A round cover closes the top of a pump's PP handle and hides the adjusting stud, yet it must come out again with a small blade when the dose is recalibrated. Let zero be the cover's underside: the handle's opening is 56.5 mm across there and 56.6 mm at its top 2 mm higher, widens below a lip to 57.4 mm at -0.6 mm, and offers a flat hub face at -4.5 mm from 11.4 to 18.7 mm radius and six ribs near the wall at -3.2 mm; the 10 mm stud can stand as high as -0.5 mm and must not be touched. Palms press on it with up to 50 N, it is wiped with ethanol, and 10,000 are needed a year.

The stud leaves only 0.5 mm for bending under a 50 N push, so the support matters more than the thickness.

A ring of 14.5 mm mean radius stands 4.5 mm down onto the hub. With 2 mm of PP above it (1300 N/mm² modulus), the middle sinks about 0.2 mm at 5 N/mm² under a palm's spread load. Carried only at the edge, at 27 mm radius, it would sink (27 / 14.5)² times as far, about 0.7 mm, and hit the stud.

The disc is 56.4 mm across and lies flush in the opening. A 3 mm skirt carries a ramped bead of 57.3 mm, which snaps under the lip with about 0.4 mm of overlap a side. A notch 8° wide runs through rim and skirt for the blade.

It is moulded in PP and parted at the bead. The gate sits on a small flat cut into the bead, so its stub stays clear of the handle.

CAD program (CadQuery, mm):

```python
"""Top disc. Its skirt snaps under the pusher's lip and its ring rests on the hub; a blade in the notch at the back lifts it for calibration"""

import cadquery as cq

PUSHER_H = 20
DISC_R = 28.2
DISC_T = 2
HUB_TOP = 13.5
WELL_R = 11.3
DISC_BEAD = 0.4
DISC_BEAD_Z = -1.1


def revolved(points, start=0, arc=360):
    """An outline of (r, z) turned about Z through arc degrees from start."""
    body = cq.Workplane("XZ").polyline(points).close().revolve(arc, (0, 0, 0), (0, 1, 0))
    return body.rotate((0, 0, 0), (0, 0, 1), start)


def sector(r0, r1, z0, z1, start=0, arc=360):
    return revolved([(r0, z0), (r1, z0), (r1, z1), (r0, z1)], start, arc)


hub, ring_r, bead_r = HUB_TOP - PUSHER_H + DISC_T, WELL_R + 2.5, DISC_R + DISC_BEAD + 0.05
disc = revolved([
    (0, 0), (ring_r, 0), (ring_r + 0.1, hub), (ring_r + 1.3, hub), (ring_r + 1.4, 0), (DISC_R - 1.6, 0), (DISC_R - 1.5, -3), (DISC_R - 0.2, -3),
    (bead_r, DISC_BEAD_Z), (bead_r, -0.6), (DISC_R, 0), (DISC_R, DISC_T - 0.3), (DISC_R - 0.3, DISC_T), (0, DISC_T),
])
disc = disc.cut(sector(DISC_R - 1.7, DISC_R + 1, -3, DISC_T, 131, 8))
# a flat on the bead keeps the gate's vestige clear of the pusher
disc = disc.cut(cq.Workplane("YZ").workplane(offset=DISC_R + 0.01).rect(20, 20).extrude(1))

result = disc
```
